A robot's power units go into its hull as one pre-built set, and the circuit boards are added there. This part carries them all. The datum is the hull's centre; x runs across, y to the tail, in mm.

- Mounts: M5 standoffs, 10 above the floor, at (±70, -35), (±45, 60) and (±45, 190).
- Room: a battery tray ends at y = -49, the walls stand at x = ±147, with weld bosses in to ±129, and the hatch above is 252 wide. From y = 38 back, drive units hang 66 above, with a gap 100 to 108 wide between them; their encoders, 36 across at x = ±92, reach on to y = 18, 93 above. Plugs must be reached from above.
- Two driver boards, 100 × 74 (holes 90 × 64), about 10 W each at peak; controller, 160 × 76 (holes 150 × 66).
- Contactor 60 × 40, main fuse 60 × 26, small fuse 50 × 18, receiver 46 × 26: two M4 threads each, 8 from the ends.
- Two brake resistors, 50 × 15, 50 W, two M3 holes each, on a diagonal of 39.7 × 21.4.
- Jolts from rough ground; no fan. 50 a year.

Reach from above decides the shape. Behind y = 38 only a gap of 100 to 108 mm is open, so the plate is a T: 244 mm wide from y = -46 to 76, then a stem 104 mm wide back to 272.

The driver boards lie side by side in the wide part, at (±70, -7), with the main fuse in the 40 mm between them. Their rear 12 mm, from y = 18 to 30, lie under the encoders. The board at x = -70 has its signal plug there, at (-98, 24.5), so that one isn't reached straight from above: a hand comes down in front of the encoder and reaches 6.5 mm back under it. The board's top is 9.6 mm above the mounts, which leaves 93 - 9.6 = 83 mm to draw the plug. The controller lies lengthwise on the stem, and contactor, small fuse and receiver share its end. The resistors need no hand once wired, so they go under the drive units at (±87, 56).

It is 3 mm 5052, laser-cut and left flat and bare. Aluminium spreads the heat of drivers and resistors, which have no fan. Standoffs and M3 nuts are pressed into 4.2 mm holes. Contactor, fuses and receiver are screwed from below through 4.5 mm holes, before the plate goes in; the 10 mm under it leaves room for the heads.

The model, in FreeCAD:

```python
"""Equipment plate."""

import FreeCAD as App
import Part
from FreeCAD import Vector

LEFT, RIGHT = 1, -1
SIDES = (LEFT, RIGHT)
FRONT, REAR = -1, 1
ENDS = (FRONT, REAR)
CLEAR = {3: 3.4, 4: 4.5, 5: 5.5, 6: 6.6, 8: 9}
CLINCH = {3: (4.2, 6.3, 1.5), 4: (5.4, 7.9, 2), 5: (6.4, 8.7, 2)}  # hole, body, height
STANDOFF_HOLE = 4.2
PLATE_LINE, PLATE_T = [(122, -46), (122, 76), (52, 76), (52, 272)], 3
PLATE_SCREWS = [(side * x, y) for side in SIDES for x, y in ((70, -35), (45, 60), (45, 190))]
DRIVER_AT = (70, -7)
DRIVER_HOLES = [(u * 32, v * 45) for u in ENDS for v in ENDS]
RESISTOR_AT = (87, 56)
RESISTOR_HOLES = [(end * 19.85, end * 10.7) for end in ENDS]
CONTROLLER_Y = 120
CONTROLLER_HOLES = [(u * 75, v * 33) for u in ENDS for v in ENDS]
CONTACTOR, CONTACTOR_AT, FUSE, FUSE_AT, RECEIVER, RECEIVER_AT = (40, 60, 50), (0, 237), (26, 60, 20), (0, -7), (26, 46, 14), (-37, 237)
SMALL_FUSE = (18, 50, 16)
LOGIC_FUSE_AT = (36, 237)
UNIT_SCREW_INSET = 8


def mirrored(half):
    """An outline from its +x half."""
    return [*half, *((-x, y) for x, y in reversed(half))]


def moved(points, by):
    return [(x + by[0], y + by[1]) for x, y in points]


def holes(places, diameter):
    """Cylinders for round holes through the plate."""
    return [Part.makeCylinder(diameter / 2, PLATE_T + 2, Vector(x, y, -1)) for x, y in places]


def unit_screws(size, at=(0, 0)):
    """The two screws under a bought unit, along its longer side."""
    reach = max(size[:2]) / 2 - UNIT_SCREW_INSET
    return [(at[0] + end * reach * (size[0] > size[1]), at[1] + end * reach * (size[0] <= size[1])) for end in ENDS]


DRIVER_PLACES = [
    App.Placement(Vector(side * DRIVER_AT[0], DRIVER_AT[1], 0), App.Rotation(Vector(0, 0, 1), side * 90))
    for side in SIDES
]  # their supply plugs face the middle
CONTROLLER_PLACE = App.Placement(Vector(0, CONTROLLER_Y, 0), App.Rotation(Vector(0, 0, 1), -90))
BASE_BOARDS = [*((place, DRIVER_HOLES) for place in DRIVER_PLACES), (CONTROLLER_PLACE, CONTROLLER_HOLES)]
BASE_STANDOFFS = [tuple(place.multVec(Vector(x, y, 0)))[:2] for place, screws in BASE_BOARDS for x, y in screws]
BASE_UNITS = [(CONTACTOR, CONTACTOR_AT), (FUSE, FUSE_AT), (SMALL_FUSE, LOGIC_FUSE_AT), (RECEIVER, RECEIVER_AT)]
BASE_UNIT_SCREWS = [p for size, at in BASE_UNITS for p in unit_screws(size, at)]
RESISTOR_PLACES = [(side * RESISTOR_AT[0], RESISTOR_AT[1]) for side in SIDES]
RESISTOR_SCREWS = [p for at in RESISTOR_PLACES for p in moved(RESISTOR_HOLES, at)]

corners = [Vector(x, y, 0) for x, y in mirrored(PLATE_LINE)]
outline = Part.Face(Part.makePolygon(corners + corners[:1]))
plate = outline.extrude(Vector(0, 0, PLATE_T))
plate = plate.makeFillet(4, [e for e in plate.Edges if e.BoundBox.ZLength > PLATE_T / 2])
plate = plate.cut([
    *holes(PLATE_SCREWS, CLEAR[5]),
    *holes(BASE_STANDOFFS, STANDOFF_HOLE),
    *holes(BASE_UNIT_SCREWS, CLEAR[4]),
    *holes(RESISTOR_SCREWS, CLINCH[3][0]),
])

result = plate
Part.show(result)
```
